- Joins a gearmotor's shaft to a model-car wheel on a small robot.
- Datum: the gearmotor's mounting face, z outward along the shaft, mm.
- Shaft: 3.98 across, tip at z 12, with a flat 1.5 from its axis from z 4 to the tip. A collar on it ends at z 3.
- Wheel: hexagon socket 12.1 across flats, corners rounded to 1.5, mouth at z 28.5, floor at z 33.5. An M4 screw comes through that floor from outside; its tip reaches z 24.8.
- Torque: 0.37 N m, in both directions.
- The wheel, centred at z 24, brings 19 N across the axis and 13.5 N along it, 43 off the axis.
- It must come off the shaft with a hand key.
- 1,200 a year, four in each robot; dry rooms.

Small bores, two threads and a hexagon, 1,200 times a year, suit turning from 12 mm hexagon bar. The bar's own flats then drive the wheel and need no milling. Brass C360 cuts, reams and taps cleanly.

The hub is 30 mm long, from z 3.5, just clear of the collar, to the socket's floor at 33.5. The wheel screw pulls the rim against that end. The inner 20 mm are turned to 11.5 mm. The hexagon's corners are turned down to 13.3 mm, because the socket's rounded corners leave only 13.5.

A 4 mm reamed bore holds 8.5 mm of the shaft. An M3 set screw, 4.5 mm from the inner end, presses on the flat and carries the torque both ways. A 4 mm long screw ends 0.25 mm below the surface.

The outer end is tapped M4 for 11.5 mm, of which the wheel screw uses 8.7. The bore runs right through, so it can be worked from both ends.

The model, in build123d:

```python
"""Hub. Reamed for the D-shaft, M3 set screw on its flat, M4 for the wheel screw.
Origin: the middle of its inner end, 3.5 mm outward from the gearmotor's mounting face; z points outward."""

from build123d import *

HEX_AF = 12
HUB_L, HUB_D, HUB_ROUND_L, HUB_CORNER_D = 30, 11.5, 20, 13.3
HUB_BORE, HUB_BORE_L, HUB_PILOT, HUB_PILOT_L = 4, 11, 3.8, 12  # for the gearmotor's 4 mm D-shaft
HUB_TAP_L, HUB_CORE, SET_SCREW_AT = 11.5, 3.3, 4.5
EDGE = 0.4  # lead-in chamfer
ON_FLOOR = (Align.CENTER, Align.CENTER, Align.MIN)


def facing(point, z_dir, x_dir=None):
    """A place at point, with its z axis along z_dir."""
    return Plane(point, x_dir or ((0, 1, 0) if z_dir[0] else (1, 0, 0)), z_dir).location


def turned(*points):
    """The half section of a round piece, from (radius, z) points."""
    with BuildSketch(Plane.XZ) as section:
        Polygon(*points, align=None)
    return section.sketch


neck, tips, mouth = HUB_D / 2, HUB_CORNER_D / 2, HUB_BORE / 2
with BuildPart() as hub:
    with BuildSketch():
        RegularPolygon(HEX_AF / 2, 6, major_radius=False)
    extrude(amount=HUB_L)
    revolve(turned((mouth + EDGE, 0), (neck - EDGE, 0), (neck, EDGE), (neck, HUB_ROUND_L), (tips, HUB_ROUND_L + tips - neck), (tips, HUB_L - 1), (tips - 1, HUB_L),
                   (mouth + EDGE, HUB_L), (mouth, HUB_L - EDGE), (mouth, HUB_L - HUB_TAP_L), (HUB_CORE / 2, HUB_L - HUB_TAP_L), (HUB_CORE / 2, HUB_PILOT_L + 0.15),
                   (HUB_PILOT / 2, HUB_PILOT_L), (HUB_PILOT / 2, HUB_BORE_L), (mouth, HUB_BORE_L), (mouth, EDGE)), mode=Mode.INTERSECT)
    with Locations(facing((0, 0, SET_SCREW_AT), (0, 1, 0))):
        Cylinder(3 / 2, HUB_D, align=ON_FLOOR, mode=Mode.SUBTRACT)

result = hub.part
```
